One end of a long rotating brush needs a fixed journal to run on. Everything is measured from the flat face of the carrier that holds it. That face has two M5 threads, 27 mm either side of the centre, and a 38 mm recess in the middle. The brush tube, 50 mm across, begins 12 mm away. Inside it sits a self-aligning ball bearing, 15 x 35 x 14 mm, from 25 to 39 mm. The bearing's inner ring must be held along the axis.

As the brush wears, a fitter lowers its axis by up to 6 mm with a flat spanner, working in the gap between carrier and brush; bolt heads with washers take up 4.5 mm. The load is small, about 50 N across the axis. The site is dusty and damp. 300 a year.

I make the journal and its mounting flange in one piece, turned from 6061-T6 bar, so the bearing seat is square to the carrier's face.

The gap to the brush sets the flange. At 4 mm thick, with 4.5 mm of washer and bolt head on top, it leaves 3.5 mm to the tube for the spanner. It is 64 mm across, which covers the recess and both bolts.

Two slots, 5.5 mm wide, let the whole part slide 6 mm down while the carrier's threads stay where they are. They are the only milled features.

The shank is 20 mm across and ends in a shoulder at 25 mm, where the bearing's inner ring stops. Under 50 N it is hardly stressed; its size comes from the shoulder. The seat is 15.005 mm for a light press fit and ends 0.5 mm short of the bearing's far face. An M5 screw and washer in the end therefore clamp the ring and not the shaft.

The model, in FreeCAD:

```python
"""Brush stub."""

import math

import FreeCAD as App
import Part
from FreeCAD import Vector

CLEAR = {3: 3.4, 4: 4.5, 5: 5.5, 6: 6.6, 8: 9}
LEAD_IN = 0.5
FLANGE_D = 64
COLLAR_D, COLLAR = 20, (-39, -29)
END_GAP = 0.5
SHAFT_GRIP = 0.005
END_SCREW = 5
END_THREAD = 16
BRUSH_DROP = 6
HEIGHT_BOLT_X = 27
SLEEVE_FLANGE_T = 14
STUB_FLANGE_T = 4
END_BEARING = (15, 35, 14)
SIDES = (1, -1)


def pair(x, *rest):
    return [(side * x, *rest) for side in SIDES]


def stepped(steps):
    """A turned piece, from steps (diameter, from, to)."""
    first, *others = [Part.makeCylinder(d / 2, z1 - z0, Vector(0, 0, z0)) for d, z0, z1 in steps]
    return first.multiFuse(others).removeSplitter()


def rims(part, *wanted):
    """The round edges with these (diameter, height)."""
    circles = [e for e in part.Edges if isinstance(e.Curve, Part.Circle)]
    return [e for e in circles if any(abs(2 * e.Curve.Radius - d) < 1e-3 and (e.Curve.Center - Vector(0, 0, z)).Length < 1e-3 for d, z in wanted)]


HEIGHT_SLOTS = pair(HEIGHT_BOLT_X, BRUSH_DROP)


def drop_slot(x, y, width):
    """A slot that reaches down from x, y as far as the brush can be lowered."""
    r, low = width / 2, y - BRUSH_DROP
    return Part.Face(Part.Wire([
        Part.LineSegment(Vector(x + r, low, 0), Vector(x + r, y, 0)).toShape(),
        Part.Arc(Vector(x + r, y, 0), Vector(x, y + r, 0), Vector(x - r, y, 0)).toShape(),
        Part.LineSegment(Vector(x - r, y, 0), Vector(x - r, low, 0)).toShape(),
        Part.Arc(Vector(x - r, low, 0), Vector(x, low - r, 0), Vector(x + r, low, 0)).toShape(),
    ]))


STUB_SHOULDER = -COLLAR[0] - SLEEVE_FLANGE_T

nose, end = END_BEARING[0] + SHAFT_GRIP, STUB_SHOULDER + END_BEARING[2] - END_GAP
stub = stepped([(FLANGE_D, 0, STUB_FLANGE_T), (COLLAR_D, STUB_FLANGE_T, STUB_SHOULDER), (nose, STUB_SHOULDER, end)])
stub = stub.makeChamfer(LEAD_IN, rims(stub, (FLANGE_D, 0), (FLANGE_D, STUB_FLANGE_T), (COLLAR_D, STUB_SHOULDER), (nose, end)))

sink = LEAD_IN / math.tan(math.radians(60 / 2))
stub = stub.cut(Part.makeCylinder(END_SCREW / 2, END_THREAD, Vector(0, 0, end - END_THREAD)))
stub = stub.cut(Part.makeCone(END_SCREW / 2, END_SCREW / 2 + LEAD_IN, sink, Vector(0, 0, end - sink)))
for spot in HEIGHT_SLOTS:
    stub = stub.cut(drop_slot(*spot, CLEAR[5]).extrude(Vector(0, 0, STUB_FLANGE_T)))

result = stub.removeSplitter()
Part.show(result)
```
